A welded shredder rotor never comes out balanced. Each end gets two of these pieces, which correct it on the balancing machine.

- The rotor's tube is 120 mm outside and turns at 2,246 r/min. Its end stands 5 mm from a fixed side wall.
- Measured from that wall, bolt ends on the rotor reach to within 18 mm of it. The heads of the end hammers, which can swing back to the tube, reach to within 17 mm, or 15.4 mm as they slide and rock on their bushes.
- Fixed parts leave a radius of 170 mm free round the axis.
- The two pieces at one end must be able to cancel each other, or together correct any unbalance up to 30 kg mm, in any direction.
- They must stay on for the rotor's life, among flying wood chips.
- 200 a year.

Two equal weights that can be turned round the tube give any correction from zero to what they give side by side, so no stock of graded weights is needed. Opposite each other they cancel; side by side they add up.

Each is a 60° sector of 10 mm S355 from radius 60, which sits on the tube, to radius 100. It weighs 3,350 mm² × 10 mm × 7.85 g/cm³ = 0.26 kg with its centre 78 mm out, or 20.5 kg mm. Two that touch give 2 × 20.5 × cos 30° = 35.5 kg mm, above the 30 required.

Between the tube's end and the hammers' heads there are 15.4 − 5 = 10.4 mm, so the 10 mm thickness, set flush with the tube's end, fits with only 0.4 mm to spare; it clears the bolt ends too. That isn't enough for the rotor's life: as bores and bushes wear, the heads rock further and will knock on the pieces. The thickness must come down to 8 mm and the outer radius go up to 105 mm. Each piece then gives 0.244 kg × 80.7 mm = 19.7 kg mm, and two that touch 34 kg mm, still above 30, with 2.4 mm to spare. At speed a piece pulls 0.26 × 0.078 × 235² = 1.1 kN, which a weld along its foot holds. It must lie on the wall's side, across the joint with the tube's end, since on the other side the hammers' heads would strike the bead. Over 63 mm of foot and only 2 mm deep, it bears about 120 MPa with the bending, a third of the steel's yield strength. Laser cutting is accurate enough, since the position is found on the machine.

The model, in build123d:

```python
"""Trim weight."""

import math
from build123d import *

def polar(r, angle, about=(0, 0)):
    return (about[0] + r * math.cos(math.radians(angle)), about[1] + r * math.sin(math.radians(angle)))


ROTOR_TUBE = 120
TRIM_R = 100
TRIM_ARC = 60
TRIM_T = 10


def sector(r0, r1, a0, a1):
    with BuildSketch() as shape:
        with BuildLine():
            for r in (r0, r1):
                ThreePointArc(polar(r, a0), polar(r, (a0 + a1) / 2), polar(r, a1))
            for a in (a0, a1):
                Line(polar(r0, a), polar(r1, a))
        make_face()
    return shape.sketch


with BuildPart() as weight:
    extrude(sector(ROTOR_TUBE / 2, TRIM_R, -TRIM_ARC / 2, TRIM_ARC / 2), TRIM_T, dir=(0, 0, 1))

result = weight.part
```
